- On the handle shaft of a fuse switch, this part works the cover interlock, takes the detent and shows the position.
- Datum: shaft's axis, X right, Y up, Z forward from the switch's back; all angles in OFF. ON is 90° clockwise.
- Shaft: 12 mm nose with two flats facing ±Y, about 10 mm apart, from Z 64.6. A collar sits on it from Z 77.
- Interlock slide: Z 61.1 to 64.3, with a 5.2 mm slot along Y at X -8.5. It has to travel 17 mm along X, equally to both sides of the shaft.
- If the slide is barred, a hand at 4.5 N m loads it with 4,500 / 8.5 = 530 N.
- Detent: an 8 mm ball, centre (0, -12.7, 65.1), sprung toward the shaft with 25 N. It should press the handle into OFF and ON.
- Room: frame face at Z 61, cap underside at Z 69.2 with a 17 mm hole; the mark is read there, at -X.
- 30,000 a year.

- Three jobs share one angle, so one moulding in PA6-GF30 V0 does them all and nothing needs adjusting.
- **Crank pin:** 5 mm thick, at radius 12, 45° to the left of +Y. A quarter turn moves it 2 x 12 x sin 45° = 17 mm across. With the slide barred, its root sees 530 x 1.9 / 12.3 = 82 MPa. That is high for this plastic, so the case needs a test.
- **Detent lobe:** 5 mm radius, centred 9.4 mm from the axis, opposite the pin. In OFF and ON it stands 45° to either side of the ball, which bears on its straight flank and pushes it away with about 25 N x 12.7 mm = 0.32 N m.
- **Bore:** 12.15 mm with flats 10.45 mm apart at the back. It narrows forward by its draft, as the shaft does, so the play stays small along the whole length.
- **Collar:** 16.5 mm, passing the cap's hole with about 0.3 mm a side. A groove in its rim is the position mark.

A two-plate mould is enough, since every feature faces forward or back.

CAD program (build123d, mm):

```python
"""Indicator hub. Keyed on the control shaft; its crank pin moves the lock slide, and the detent's ball presses its lobe toward OFF or ON."""

from build123d import *

DRAFT = 0.6
FRAME_D = 61
CAP_D = 71
NOSE_D = 84
HUB_Z = 64.7  # back of the indicator hub
THROW = 90
LOBE_Y = 9.4
LOBE_R = 5
LOCK_R = 12
LOCK_PIN = 5
COLLAR_D = 16.5
COLLAR_L = 7
CUT, KEEP = Mode.SUBTRACT, Mode.INTERSECT


def rect(x0, x1, y0, y1):
    return [(x0, y0), (x1, y0), (x1, y1), (x0, y1)]


def mirrored(corners):
    """A whole outline from the corners of its right half."""
    return corners + [(-x, *rest) for x, *rest in corners[::-1]]


def outline(corners):
    """A face from corners (x, y) or (x, y, radius)."""
    with BuildSketch() as sketch:
        Polygon([c[:2] for c in corners], align=None)
        for x, y, radius in (c for c in corners if len(c) == 3):
            fillet(sketch.vertices().sort_by_distance((x, y, 0))[0], radius)
    return sketch.face()


def pad(shape, z0, z1, mode=Mode.ADD, taper=DRAFT):
    """A pad or pocket from z0 that narrows toward z1 by its draft."""
    face = outline(shape) if isinstance(shape, list) else shape
    solid = Solid.extrude(Pos(Z=z0) * face, (0, 0, z1 - z0))
    walls = [f for f in solid.faces() if abs(f.normal_at().Z) < 0.5]
    add(solid.draft(walls, Plane((0, 0, z0), z_dir=(0, 0, z1 - z0)), taper) if taper else solid, mode=mode)


def post(d, z0, z1, mode=Mode.ADD, taper=DRAFT):
    """A round pad or pocket."""
    pad(Face(Wire.make_circle(d / 2)), z0, z1, mode, taper)


def keyed_bore(d, flats):
    """A bore with two flats, for the control shaft's nose."""
    with BuildSketch() as bore:
        Circle(d / 2)
        Rectangle(flats, d, mode=KEEP)
    return bore.face()


with BuildPart() as hub:
    post(COLLAR_D, HUB_Z, NOSE_D - COLLAR_L)
    with Locations(Rot(Z=THROW / 2)):
        pad(mirrored([(6, 0), (3.6, LOCK_R + 3.3, 3.4)]), HUB_Z, HUB_Z + 3.6)
        for z in (HUB_Z + 2.2, HUB_Z - 1.3):
            pad(mirrored([(LOBE_R, -6.4), (LOBE_R, -LOBE_Y - LOBE_R, LOBE_R - 0.01)]), HUB_Z, z)
        with Locations((0, LOCK_R)):
            post(LOCK_PIN, HUB_Z, FRAME_D + 0.3)
    pad(Rot(Z=90) * keyed_bore(12.15, 10.45), HUB_Z, NOSE_D, CUT)
    pad(rect(-9, -7.6, -0.6, 0.6), NOSE_D - COLLAR_L, CAP_D, CUT)  # index against the cap's ticks

result = hub.part
```
